This tail structure joins a drone's two rails, rear arms and rear legs, and houses its power board. Datum: x aft from the rails' ends, y from the middle, z from the rails' tops (mm).

- Rails: 21 x 51 inside, centred at y ±185.5; M5 bolts 22 and 42 from their ends, 13 and 42 down.
- Arms: 46 high at 10 mm fold pins through (38, ±214, -45), tops leaning 3.8° aft, 1.7° inboard. Arms point 53° outboard of aft.
- Latches: 6 mm catch pins at (93, ±168, -51); a 6.5 mm sensor 11 behind each, 9.5 below that point at -y and 9.5 above it at +y.
- Legs, under z -88: M5 at (17, ±176), (64, ±140), (19, ±125).
- Board: M3 at x 42 and 96, y ±79.
- Lid: M3 at x 15, 65, 107, y ±108.
- Cover and connector: M4 at (116, ±66), (22, ±62).
- Lower radar: M4 at (110, ±42), underneath.
- Leads enter rails and arms; the lower radar's passes an 8 mm grommet in the floor at (116, 0).
- 191 N m per arm; hosing.
- 15,000 yearly.

So many interfaces in fixed relation favour one casting. At 15,000 a year a die for A380 pays, with slides for the forks and spigots.

The board lies in a bay between two bulkheads, away from the openings where leads pass into the arms. Outside the bay, hollow spigots enter the rails. They are 20.8 x 50.8 mm at the root, taper 0.55 degrees for the die, and reach 54 mm, past both bolts.

Each arm's 191 N m arrives as a couple on two fork lugs whose middles are 53 mm apart: 3.6 kN each. On a 10 mm pin and 6.8 mm of lug that is 53 MPa. The wall behind the fork is up to 6.5 mm thick and leads this load round the corner into the rail. Most other walls are 2.5 mm, and the floor over the legs is 4.5 mm.

As-cast faces would leave the arm loose or jammed, so the lugs are milled to a 46.4 mm gap and their pin holes reamed in line.

The model, in CadQuery:

```python
"""Rear frame. The rails end at x = 194 here, which is the brief's x = 0; y and z are the brief's.
Rotors and arm roots are given in the level aircraft, with z up from the ground; FRAME tilts the frame into it."""

import math
import cadquery as cq

FRAME_HEIGHT, FRAME_SLOPE = 433, 10.5
REAR_ROTOR = (714, -785)  # left side
REAR_ROOT = (262, -195, 433)  # the arm's axis, abreast of its fold pin
REAR_STOW = (187.5, -11.8)  # bearing and rise of a folded left arm
DRAFT, CAST_DRAFT, WALL_DRAFT = 1, 1.5, 0.55
RAIL_W = 25
RAIL_H = 55
RAIL_WALL = 2
FRAME_HALF, RAIL_REAR = 198, 194
RAIL_Y = FRAME_HALF - RAIL_W / 2
SPIGOT_LENGTH, SPIGOT_PLAY, TRAY_WALL = 54, 0.1, 2.5
SPIGOT_BORE, SPIGOT_THROAT, HARNESS_Y = (13.4, 40), (12, 26), RAIL_Y - 1  # the bore narrows where it passes the end wall
CORNER_WALL, CORNER_FLOOR, CORNER_FROM = 6.5, 4.5, (152, 168)  # behind a fork and over a leg; the end wall thickens between these two half widths
BAY_HALF = 104
FOAM_FITTED = 1.4
LID_BOSS = 6.6
BULKHEAD_END = 314.5
LID_SCREW_Y = BAY_HALF + TRAY_WALL / 2 + LID_BOSS / 2 - 0.4
TAIL_LID_SCREWS = (209, 259, 301)
TAIL_SEAL = (233, [(4, 5, 5), (4, 5, 5)])
SEAL_PITCH = 9
REAR_BOLTS = [(RAIL_REAR - 22, -13), (RAIL_REAR - 42, -42)]
REAR_FLOOR, REAR_RIM = -88, 0
REAR_END = (330, -100)
FLOOR_BOSS = 8
TAIL_POSTS, CONNECTOR_POSTS = [(310, -66), (310, 66)], [(216, -62), (216, 62)]
BELLY_SCREWS = [(304, -42), (304, 42)]
BELLY_LEAD = (310, 0)
GROMMET_HOLE, DRAIN_D, VENT_HOLE = 8, 4, 10
REAR_DRAIN = (218, -110)
TAIL_VENT = (212, 0)  # membrane in the bay's floor
BUFFER_D, BUFFER_H, BOARD_BUFFERS = 12, 6, [(0, -28), (0, 28)]  # they back the power board where plugs are pushed in
REAR_SOCKET_SCREWS = [(211, -176), (258, -140), (213, -125)]
ARM_OFFSET, ARM_SKEW = 32, 5.4  # the tube passes beside the pin, and not quite square to it
PIN_D = 10
HEEL = -14
FORK_GAP, FORK_HALF, FORK_WALL, FORK_FACED, FORK_DRAFT = 23.2, 30, -24, -15, 0.8
FORK_CUTTER, FORK_PASS = 16, 26  # the lands are milled this far to each side of the pin
FORK_LAND = 11
CATCH = (-4, -72)
LOCK_GAP = 1.2  # from the lock sensor to the shut hook, whose thin stainless edge it senses at a third of its range
HOOK_EDGE = -14
POWER_BOARD_HOLES = (27, 79)
POWER_BOARD_X = 263
TAP_DRILL = {3: 2.5, 4: 3.3, 5: 4.2}
UP, DOWN = (0, 0, 1), (0, 0, -1)
SIDES = (-1, 1)
LEVEL = cq.Location((0, 0, 0))
ALONG = cq.Location(cq.Plane.named("YZ"))  # sketches in y and z; heights run toward +x


def heading(bearing, rise=0):
    a, b = math.radians(bearing), math.radians(rise)
    return cq.Vector(math.cos(a) * math.cos(b), math.sin(a) * math.cos(b), math.sin(b))


def slope(angle):
    return math.tan(math.radians(angle))


def corners(x, y):
    return [(-x, -y), (x, -y), (x, y), (-x, y)]


def both_sides(points):
    """The left half of an outline or pattern, followed by its mirror image."""
    return [*points, *((p[0], -p[1], *p[2:]) for p in reversed(points))]


def point(place, xyz):
    return cq.Vector((place * cq.Location(xyz)).toTuple()[0])


def way(place, xyz):
    return point(place, xyz) - point(place, (0, 0, 0))


def polygon(points, radius=0):
    """Corners are (x, y), or (x, y, radius) if they have a radius of their own."""
    area = sum(a[0] * b[1] - a[1] * b[0] for a, b in zip(points, [*points[1:], points[0]]))
    ordered = points if area > 0 else points[::-1]
    face = cq.Face.makeFromWires(cq.Wire.makePolygon([cq.Vector(p[0], p[1], 0) for p in ordered], close=True))
    for x, y, own in (p for p in points if len(p) == 3):
        face = face.fillet2D(own, [min(face.Vertices(), key=lambda v: math.dist(v.toTuple(), (x, y, 0)))])
    return face.fillet2D(radius, face.Vertices()) if radius else face


def rectangle(x0, x1, y0, y1, radius=0):
    return polygon([(x0, y0), (x1, y0), (x1, y1), (x0, y1)], radius)


def centred(length, width, radius=0, at=(0, 0)):
    return rectangle(at[0] - length / 2, at[0] + length / 2, at[1] - width / 2, at[1] + width / 2, radius)


def inset(points, wall):
    """A convex outline, anticlockwise, moved inward by the wall."""
    spots = [cq.Vector(x, y, 0) for x, y in points]
    moved = []
    for before, spot, after in zip([spots[-1], *spots[:-1]], spots, [*spots[1:], spots[0]]):
        m, n = (cq.Vector(UP).cross(edge).normalized() for edge in (spot - before, after - spot))
        corner = spot + (m + n) * (wall / (1 + m.dot(n)))
        moved.append((corner.x, corner.y))
    return moved


def notch(half):
    return polygon([*half, *((-p[0], *p[1:]) for p in reversed(half))])


def prism(face, start, end, draft=0, on=LEVEL):
    """A face, extruded from height start to end over a place; it narrows by the draft on the way."""
    solid = cq.Solid.extrudeLinear(face, cq.Vector(0, 0, abs(end - start)), taper=draft)
    if end < start:
        solid = solid.mirror("XY")
    return solid.moved(on * cq.Location((0, 0, start)))


def cones(d, centres, start, end, draft):
    """Round bosses or holes of diameter d at height start; they narrow by the draft on the way to end."""
    height = abs(end - start)
    along = cq.Vector(UP if end > start else DOWN)
    return cq.Workplane().newObject(
        [cq.Solid.makeCone(d / 2, d / 2 - height * slope(draft), height, cq.Vector(x, y, start), along) for x, y in centres]
    )


def bore(at, along, d, depth, thread=0):
    """A drilled hole with its point; a thread, given by its length, is drawn at its major diameter."""
    core = (TAP_DRILL[d] if thread else d) / 2
    step = [(d / 2, thread), (core, thread)] if thread else []
    profile = [(0, 0), (d / 2, 0), *step, (core, depth), (0, depth + core / slope(59))]
    tool = cq.Workplane("XZ").polyline(profile).close().revolve(360, (0, 0, 0), (0, 1, 0))
    return tool.val().moved(cq.Location(cq.Plane(cq.Vector(at), None, cq.Vector(along))))


FRAME = cq.Location((0, 0, FRAME_HEIGHT), (0, 1, 0), -FRAME_SLOPE)
IN_FRAME = FRAME.inverse


def fork_place(side):
    """The fold pin's place in the frame, with x along the arm and z along the pin; side is -1 on the left."""
    root = cq.Vector(REAR_ROOT[0], -side * REAR_ROOT[1], REAR_ROOT[2])
    tip = cq.Vector(REAR_ROTOR[0], -side * REAR_ROTOR[1], REAR_ROOT[2])
    out, stowed = (tip - root).normalized(), heading(-side * REAR_STOW[0], REAR_STOW[1])
    between = (out + stowed).normalized()
    lean = math.asin(math.sin(math.radians(-side * ARM_SKEW)) / between.dot(out))
    pin = out.cross(stowed).normalized() * math.cos(lean) + between * math.sin(lean)
    x = (out - pin * out.dot(pin)).normalized()
    centre = root + pin.cross(x) * ARM_OFFSET
    return IN_FRAME * cq.Location(cq.Plane(centre, x, pin))


FORK_PLACES = [fork_place(side) for side in SIDES]
LOCK_SENSOR = cq.Location((HOOK_EDGE - LOCK_GAP, -73, 9.5), (0, 1, 0), 90)  # over 6 mm from the open hook


def tray_plan():
    """The left half of the frame's rim: the rail's corner, both ends of the fork's wall, and the far corner."""
    a, b = (point(FORK_PLACES[0], (FORK_WALL, y, 0)) for y in (0, CATCH[1] - 16))
    corner = a + (b - a) * ((-FRAME_HALF - a.y) / (b.y - a.y))
    return [(RAIL_REAR, -FRAME_HALF), (corner.x, corner.y), (b.x, b.y), REAR_END]


def tray_body(wall=0):
    """The frame's tub; with a wall, the room in it."""
    return prism(polygon(inset(both_sides(tray_plan()), wall)), REAR_RIM + wall, REAR_FLOOR + wall, CAST_DRAFT)


def tray_room():
    """The walls are thick where they lead a fork's load round the corner into the end wall and the rail."""
    thin, thick = (inset(both_sides(tray_plan()), wall)[:4] for wall in (TRAY_WALL, CORNER_WALL))
    main = [(*thick[0], 3), (*thick[1], 8), (*thin[2], 20), (*thin[3], 3)]
    # between the thick corners the room reaches on to the thin end wall
    near, far = thin[0][0], thick[0][0]
    reach = 2 * CORNER_FROM[1] - CORNER_FROM[0]
    recess = [(near, -CORNER_FROM[0]), (2 * far - near, -reach), (far + 10, -reach)]
    room, extension = (
        prism(polygon(both_sides(half)), REAR_RIM + 1, REAR_FLOOR + TRAY_WALL, CAST_DRAFT) for half in (main, recess)
    )
    return room.fuse(extension).clean()


def fork_draw(at):
    """A fork leaves the die straight out to the side: along this plane's normal, in coordinates of its pin."""
    out = way(at.inverse, (0, math.copysign(1, at.toTuple()[0][1]), 0))
    return cq.Plane(cq.Vector(0, 0, 0), cq.Vector(UP).cross(out), out)


def fork(at):
    """Two lugs round the fold pin and the catch pin, and the pads that the arm's heel butts on."""
    draw, start = fork_draw(at), -100
    back, aside = (way(cq.Location((0, 0, 0), UP, turn), draw.zDir) * -25 for turn in (CAST_DRAFT, -CAST_DRAFT))
    grown = -start * slope(FORK_DRAFT)
    lug = [(-45, 24), (13, 11.5, 12), (10, -50, 30), (3, CATCH[1] - 6, 7), (3 + 2 * back.x, CATCH[1] - 6 + 2 * back.y)]
    heel = [(HEEL + aside.x, -45 + aside.y), (HEEL, -45), (HEEL, -51), (HEEL + back.x, -51 + back.y)]
    plates = []
    for plan, half, low, high in (
        (lug, 150, FORK_GAP + 1, FORK_HALF - 0.8),
        (lug, FORK_LAND, FORK_GAP - 0.8, FORK_HALF + 0.8),
        (heel, 150, 16.5, FORK_GAP + 3),
    ):
        for side in SIDES:
            section = rectangle(-half - grown, half + grown, side * (low - grown), side * (high + grown))
            plate = prism(section, start, 30, FORK_DRAFT, cq.Location(draw))
            plates.append(plate.intersect(prism(polygon(plan), -40, 40)))
    return plates[0].fuse(*plates[1:]).moved(at)


def cable_way(at):
    draw = fork_draw(at)
    centre = draw.toLocalCoords(cq.Vector(FORK_WALL - 2, -ARM_OFFSET, 0))
    return prism(centred(32, 29, 9, (centre.x, 0)), centre.z + 18, centre.z - 18, FORK_DRAFT, at * cq.Location(draw))


BOARD_SCREWS = [(POWER_BOARD_X + u, v) for u, v in corners(*POWER_BOARD_HOLES)]
FLOOR_THREADS = [(5, both_sides(REAR_SOCKET_SCREWS)), (4, BELLY_SCREWS), (3, BOARD_SCREWS)]
LID_SCREWS = both_sides([(x, -LID_SCREW_Y) for x in TAIL_LID_SCREWS])
TRAY_POSTS = TAIL_POSTS + CONNECTOR_POSTS


def seal_outline(leads, grown=0, top=0):
    half, depth = len(leads[0]) * SEAL_PITCH / 2 + grown, (len(leads) + 0.5) * SEAL_PITCH + grown
    return notch([(half + 2, top), (half + 1, -depth, 3 + grown)])


def frame_bores():
    deep = TRAY_WALL + FLOOR_BOSS
    bores = [
        bore((x, y, REAR_FLOOR + deep), DOWN, d, *((8.3, 7.4) if d == 3 else (deep + 4, deep + 2)))
        for d, spots in FLOOR_THREADS
        for x, y in spots
    ]
    bores += [bore((x, y, REAR_RIM + FOAM_FITTED), DOWN, 4, 11.5, 9.5) for x, y in TRAY_POSTS]
    bores += [bore((x, y, REAR_RIM + FOAM_FITTED), DOWN, 3, 10, 8) for x, y in LID_SCREWS]
    for at in FORK_PLACES:
        for (x, y), d in (((0, 0), PIN_D), (CATCH, 6)):
            bores.append(bore(point(at, (x, y, FORK_HALF + 1.5)), way(at, DOWN), d, 2 * FORK_HALF + 5))
        bores.append(bore(point(at * LOCK_SENSOR, UP), way(at * LOCK_SENSOR, DOWN), 6.6, 17))
    bores += [bore((x, side * FRAME_HALF, z), (0, -side, 0), 5.5, RAIL_W) for x, z in REAR_BOLTS for side in SIDES]
    return cq.Workplane().newObject(bores)


def make_rear_frame():
    """A bay for the boards between two corner boxes, each with a fork and a hollow spigot that leads the harness into a rail."""
    floor, rim, face = REAR_FLOOR, REAR_RIM, RAIL_REAR
    lid = rim + FOAM_FITTED
    w, h = RAIL_W - 2 * (RAIL_WALL + SPIGOT_PLAY), RAIL_H - 2 * (RAIL_WALL + SPIGOT_PLAY)

    body = cq.Workplane(obj=fork(FORK_PLACES[0])).union(fork(FORK_PLACES[1]))
    clearance = both_sides([(face - 50, -250), (face + 4.5, -250), (face + 2.7, -RAIL_Y)])
    body = body.cut(prism(polygon(clearance), -150, 150)).union(tray_body())
    for side in SIDES:
        spigot = centred(w, h, 2, (side * RAIL_Y, -RAIL_H / 2))
        body = body.union(prism(spigot, face + 3, face - SPIGOT_LENGTH, WALL_DRAFT, ALONG))
    body = body.cut(tray_room())

    grown = (rim - floor) * slope(WALL_DRAFT)
    for side, at in zip(SIDES, FORK_PLACES):
        bulkhead = prism(centred(1000, TRAY_WALL + 2 * grown, at=(0, side * BAY_HALF)), floor, rim, WALL_DRAFT)
        sole = prism(rectangle(-500, 500, side * BAY_HALF, side * FRAME_HALF), floor, floor + CORNER_FLOOR)
        gusset = prism(
            rectangle(BULKHEAD_END - grown, 500, side * (BAY_HALF - grown), side * FRAME_HALF), floor, rim, WALL_DRAFT
        )
        body = body.union(bulkhead.fuse(sole, gusset).intersect(tray_body(1)))
        harness = (side * HARNESS_Y, -RAIL_H / 2)
        body = (
            body.cut(prism(centred(*SPIGOT_BORE, 3, harness), face - SPIGOT_LENGTH, face, WALL_DRAFT, ALONG))
            .cut(prism(centred(*SPIGOT_THROAT, 4.5, harness), face, face + 11.5, WALL_DRAFT, ALONG))
            .cut(cable_way(at))
        )

    # harness seals: on the rim, with y up and z off the wall's face
    x, leads = TAIL_SEAL
    for side in SIDES:
        at = cq.Location((x, side * BAY_HALF - TRAY_WALL / 2, rim), (1, 0, 0), 89.45)
        body = body.cut(prism(seal_outline(leads, top=0.5), 1, -TRAY_WALL - 2, on=at))

    for d, spots in FLOOR_THREADS:
        body = body.union(cones(2 * d + 0.5, spots, floor + 1, floor + TRAY_WALL + FLOOR_BOSS, 2))
    body = (
        body.union(cones(LID_BOSS, LID_SCREWS, lid, floor + 1, -WALL_DRAFT))
        .union(cones(16, TRAY_POSTS, floor + 1, rim, CAST_DRAFT))
        .union(cones(8, TRAY_POSTS, rim, lid, 3))  # the lid stops on these lands
        .cut(cones(10.5, TRAY_POSTS, floor, rim - 5, CAST_DRAFT))
        .cut(cones(DRAIN_D, both_sides([REAR_DRAIN]), floor + CORNER_FLOOR, floor, DRAFT))
        .cut(cones(VENT_HOLE + 0.2, [TAIL_VENT], floor + CORNER_FLOOR, floor, DRAFT))
        .cut(cones(GROMMET_HOLE + 0.2, [BELLY_LEAD], floor, floor + TRAY_WALL, 3))
    )
    buffers = [(POWER_BOARD_X + x, y) for x, y in BOARD_BUFFERS]
    body = body.union(cones(BUFFER_D + 3, buffers, floor + 1, floor + TRAY_WALL + FLOOR_BOSS - BUFFER_H, 3))

    reach = FORK_PASS + FORK_CUTTER / 2
    outside = FORK_HALF + FORK_CUTTER + 3
    for at in FORK_PLACES:
        for low, high in ((-FORK_GAP, FORK_GAP), (-outside, -FORK_HALF), (FORK_HALF, outside)):
            body = body.cut(prism(rectangle(-reach, reach, low, high, FORK_CUTTER / 2), FORK_FACED, 20, on=at * ALONG))
    return body.cut(frame_bores())


result = make_rear_frame()
```
